This tray closes the back of a drone's electronics bay and carries two boards; from the centre of the frame's front face (y left, z up, mm), the frame has M4 threads at (±55, ±18), and the boards stand 11 forward with 3.2 holes at (±73, 61 and −7) and (±36, −25 and −67). The cover's rim, 300 wide from z = −84 to 75, lies 18 forward, has screws at (±153, −48 and 38) and (±55, −87 and 78), and must squeeze a foam gasket, 3.5 wide and 1.5 thick, to 1. Cable seals need holes of 16 at (±104, 0), (±118, 48), (98, 50) and (−86, −66), 20 at (−120, −52) and 6 at (±99, −56), plus a notch 7 wide and 7 deep in each side edge at z = 0; the bay must breathe but keep out rain, and 40,000 are needed yearly.

So many holes and posts in one shallow dish call for a moulding. I choose flame-retardant PC-ABS because live boards are screwed to it.

The wall is 2.5 mm. The dish is 17 mm deep, and its sides open about 4° toward the front, so it leaves the mould easily. Eight posts hold the boards 8.5 mm above the dish's floor, which leaves room for solder and leads. They are cored for 2.9 mm thread-forming screws and rounded at their roots.

The gasket lies on the lip and overhangs its 2.5 mm wall by 1 mm inside. At each of the eight cover screws a small stop stands 1 mm above that lip. The cover meets the stops, so the foam is always squeezed from 1.5 to 1 mm however hard the screws are turned.

All cable holes lie in the back and are formed by the mould, as are the two edge notches. A 4 mm hole low in the middle takes a membrane vent, which lets pressure out and keeps water from being sucked past the seals.

The model, in build123d:

```python
"""Nose tray. x points forward; the frame's front face lies at x = 27."""

import math
from bisect import bisect
from functools import cache
from itertools import accumulate
from build123d import *

def tan(angle):
    return math.tan(math.radians(angle))


def grid(xs, ys):
    return [(x, y) for x in xs for y in ys]


def both(size):
    return -size, size


WALL = 2.5  # mouldings
INSIDE_R, RIB_R = 1.2, 0.8  # inside corners of mouldings: between walls, and at ribs and thin walls
PILOT = {2.9: 2.4, 3.5: 2.9, 4.2: 3.4}  # pilot holes of thread-forming screws
CLEAR = {2.9: 3.2, 3: 3.4, 3.5: 3.9, 4: 4.5, 4.2: 4.5, 5: 5.5, 6: 6.6}  # clearance holes
X = Vector(1, 0, 0)
Z = Vector(0, 0, 1)
CUT = Mode.SUBTRACT
SIDES = (-1, 1)
FRAME_BACK = 27
WINDOW_Y = 104
TRAY_SCREWS = grid(both(55), both(18))
TRAY_RIM = 45
BOARD_X = 38
NOSE_ROWS = ((TRAY_RIM, 150, -84, 75, 6), (105, 141, -82, 58, 5), (150, 108, -80, 22, 4.5), (190, 70, -78, -14, 4.5))
HOOD_SCREWS, HOOD_EAR_Y = grid(both(153), (-48, 38)), 55
TRAY_LIP = TRAY_RIM - 1
GROMMETS = {"Power": (13, 26), "Loom": (6, 20), "Lead": (3.4, 16), "Aerial": (1.1, 6)}  # bore and hole; a cable's plugs pass its hole
NOSE_WAYS = {"arm": (WINDOW_Y, 0, "Lead", SIDES), "cell": (118, 48, "Lead", SIDES), "aerial": (99, -56, "Aerial", SIDES),
             "trunk": (120, -52, "Loom", [-1]), "gimbal": (86, -66, "Lead", [-1]), "radar": (98, 50, "Lead", [1])}
LOCK_NOTCH = (3.5, 7)
VENT_Z = -66
HUB_BOARD = (156, 78, 27)
FLIGHT_BOARD = (156, 54, -46)
FLIGHT_SCREWS = grid(both(36), both(21))


def outline(*corners):
    """A flat face through corners (x, y) or (x, y, radius)."""
    spots, ends, edges = [Vector(c[0], c[1]) for c in corners], [], []
    for k, (corner, p) in enumerate(zip(corners, spots)):
        back, on = (spots[k - 1] - p).normalized(), (spots[(k + 1) % len(spots)] - p).normalized()
        radius, half = corner[2] if len(corner) > 2 else 0, math.radians(back.get_angle(on)) / 2
        ends.append((p + back * radius / math.tan(half), p + on * radius / math.tan(half)))
        if radius:
            edges.append(Edge.make_three_point_arc(ends[k][0], p + (back + on).normalized() * (radius / math.sin(half) - radius), ends[k][1]))
    edges += [Edge.make_line(ends[k - 1][1], a) for k, (a, _) in enumerate(ends) if (a - ends[k - 1][1]).length > 1e-5]
    face = Face(Wire(edges))
    return face if face.normal_at().Z > 0 else outline(*corners[::-1])


def oblong(x0, x1, y0, y1, radius=0):
    return outline((x0, y0, radius), (x1, y0, radius), (x1, y1, radius), (x0, y1, radius))


def prism(face, plane, height, draft=0):
    """The face stood on the plane; it narrows by draft on its way to height, which may be negative."""
    solid = Solid.extrude_taper(face, (0, 0, abs(height)), draft) if draft else Solid.extrude(face, (0, 0, abs(height)))
    return (solid if height > 0 else solid.mirror(Plane.XY)).moved(plane.location)


def rod(at, way, d, length, draft=0):
    plane = Plane(Vector(at), z_dir=way)
    return Solid.make_cone(d / 2, d / 2 - length * tan(draft), length, plane) if draft else Solid.make_cylinder(d / 2, length, plane)


def turned(*corners):
    """The section (r, z) revolved about z."""
    return Solid.revolve(outline(*corners).moved(Plane.XZ.location), 360, Axis.Z)


def hoop_section(x, half, z0, z1, power):
    """A full, rounded outline across x: power 2 is an ellipse, 6 nearly square."""
    mid, edges = (z0 + z1) / 2, []
    for high in (z1 - mid, z0 - mid):
        turns = [k * math.pi / 400 for k in range(401)]
        rise = [abs(math.sin(t)) ** (2 / power) if 0 < k < 400 else 0 for k, t in enumerate(turns)]
        fine = [Vector(x, half * math.copysign(abs(math.cos(t)) ** (2 / power), math.cos(t)), mid + high * r) for t, r in zip(turns, rise)]
        run = [0, *accumulate((b - a).length for a, b in zip(fine, fine[1:]))]
        spots = [(bisect(run, s := run[-1] * k / 16) - 1, s) for k in range(1, 16)]
        points = [fine[0], *(fine[i] + (fine[i + 1] - fine[i]) * ((s - run[i]) / (run[i + 1] - run[i])) for i, s in spots), fine[-1]]
        ways = [Z * math.copysign(run[-1] / 16, way * high) for way in (1, -1)]
        edges.append(Edge.make_spline(points, ways, parameters=list(range(17)), scale=False))
    return Wire(edges)


def board_screws(board):
    return FLIGHT_SCREWS if board == FLIGHT_BOARD else grid(both(board[0] / 2 - 5), both(board[1] / 2 - 5))


@cache
def tray_body(rows, inset=0):
    _, half, z0, z1, power = rows[0]
    section = lambda at, less: hoop_section(at, half - less, z0 + less, z1 - less, power)
    body = Solid.make_loft([section(FRAME_BACK + inset, inset + 1.2), section(TRAY_LIP + bool(inset), inset)], ruled=True)
    return body.fillet(INSIDE_R + WALL - inset, body.edges().group_by(Axis.X)[0])


def hood_screws(rows):
    """Round a cover's rim: y, z, and the way that the screw's ear points."""
    z0, z1 = rows[0][2:4]
    return [(y, z, 0 if y > 0 else 180) for y, z in HOOD_SCREWS] + [(y, z, way) for y in both(HOOD_EAR_Y) for z, way in ((z0 - 3, -90), (z1 + 3, 90))]


def hood_ears(rows, x, height):
    ear = oblong(-9.5, 3.1, -3.1, 3.1, 3)
    return [prism(ear.moved(Pos(y, z) * Rot(0, 0, way)), Plane.YZ.offset(x), height, 1) for y, z, way in hood_screws(rows)]


def tray_notches():
    """For the lock sensors' leads."""
    return [prism(oblong(side * 140, side * 160, *both(LOCK_NOTCH[0])), Plane.YZ.offset(TRAY_LIP), -LOCK_NOTCH[1], 3) for side in SIDES]


rows = NOSE_ROWS
boards = (HUB_BOARD, FLIGHT_BOARD)
ways = NOSE_WAYS
holes = ()

posts = [(y, z + board[2]) for board in boards for y, z in board_screws(board)]
holes = [*holes, (0, VENT_Z, 4), *((side * y, z, GROMMETS[kind][1]) for y, z, kind, sides in ways.values() for side in sides), *((y, z, CLEAR[4]) for y, z in TRAY_SCREWS)]
with BuildPart() as part:
    add(tray_body(rows))
    add(hood_ears(rows, TRAY_LIP, -9))
    add(tray_body(rows, WALL), mode=CUT)
    add([rod((TRAY_LIP, y, z), X, 5.4, TRAY_RIM - TRAY_LIP, 3) for y, z, _ in hood_screws(rows)])  # the cover stops on these
    post = turned((0, 1), (5, 1), (5, WALL), (3.35, WALL, RIB_R), (3.2, BOARD_X - FRAME_BACK), (0, BOARD_X - FRAME_BACK))
    add([post.moved(Plane((FRAME_BACK, y, z), z_dir=X).location) for y, z in posts])
    add([*(rod((BOARD_X, y, z), -X, PILOT[2.9] + 0.1, 9, 0.6) for y, z in posts), *(rod((TRAY_RIM, y, z), -X, PILOT[2.9] + 0.1, 10, 0.6) for y, z, _ in hood_screws(rows)),
         *(rod((FRAME_BACK, y, z), X, d, WALL) for y, z, d in holes)], mode=CUT)
    add(tray_notches(), mode=CUT)

result = part.part
```
